Under a 3 mm steel shelf in an indoor switchgear drive hangs a lever that shows the disconnector's position, and it needs a fixed upright pivot that also carries it from below. The shelf has a 6 mm hole for the pivot; the lever's hub has an 8 mm bore and is 9.9 mm high together with the 2 mm sheet under it, whose own hole is 8.5 mm. The lever weighs about 0.3 kg, much of it in a flag 134 mm from the pivot, so it tends to tip as it swings 19° to either side; 200 pivots are needed a year.

Carrying a lever from below takes a seat, a journal and a head, which I turn in one piece from free-cutting steel; nothing is welded to it.

The seat is 6.03 mm across and 3 mm long, as deep as the shelf is thick, and is pressed in up to the shoulder. That shoulder sets the head's distance from the shelf: the journal is 10.1 mm long, so the lever's 9.9 mm keep 0.2 mm of end play. Its 7.9 mm diameter leaves 0.1 mm in the hub.

The lever's weight hangs to one side, so the head is broad: 18 mm across and 2.9 mm thick. It reaches 4.75 mm past the edge of the 8.5 mm hole all round, and so limits how far the flag can droop within the end play.

CAD program (OpenSCAD, mm):

```openscad
// Vane pivot, drawn upside down: z = 0 is the shoulder against the shelf's underside, and z runs down to the head.

$fn = 96;

LOOSE_FIT = 0.1;
PRESS_FIT = 0.03;
END_PLAY = 0.2;
SWITCH_SHELF_Z = 1690;
VANE_Z = 1680;

// A profile of [diameter, z], revolved about z.
module turned(corners) {
    rotate_extrude()
        polygon([for (c = corners) [c[0] / 2, c[1]]]);
}

// A stepped shaft from z0: [diameter, the z where it ends] for each step, with chamfered ends.
module steps(z0, lengths, edge = 0.5) {
    n = len(lengths);
    first = lengths[0][0];
    last = lengths[n - 1][0];
    z = lengths[n - 1][1];
    shoulders = [
        for (i = [0 : 1 : n - 2])
            each [lengths[i], [lengths[i + 1][0], lengths[i][1]]]
    ];
    turned(concat(
        [[0, z0], [first - 2 * edge, z0], [first, z0 + edge]],
        shoulders,
        [[last, z - edge], [last - 2 * edge, z], [0, z]]
    ));
}

VANE_BORE = 8;

module vane_pivot() {
    steps(-3, [
        [6 + PRESS_FIT, 0],
        [VANE_BORE - LOOSE_FIT, SWITCH_SHELF_Z - VANE_Z + END_PLAY / 2],
        [18, SWITCH_SHELF_Z - VANE_Z + 3]
    ], edge = 0.3);
}

vane_pivot();
```
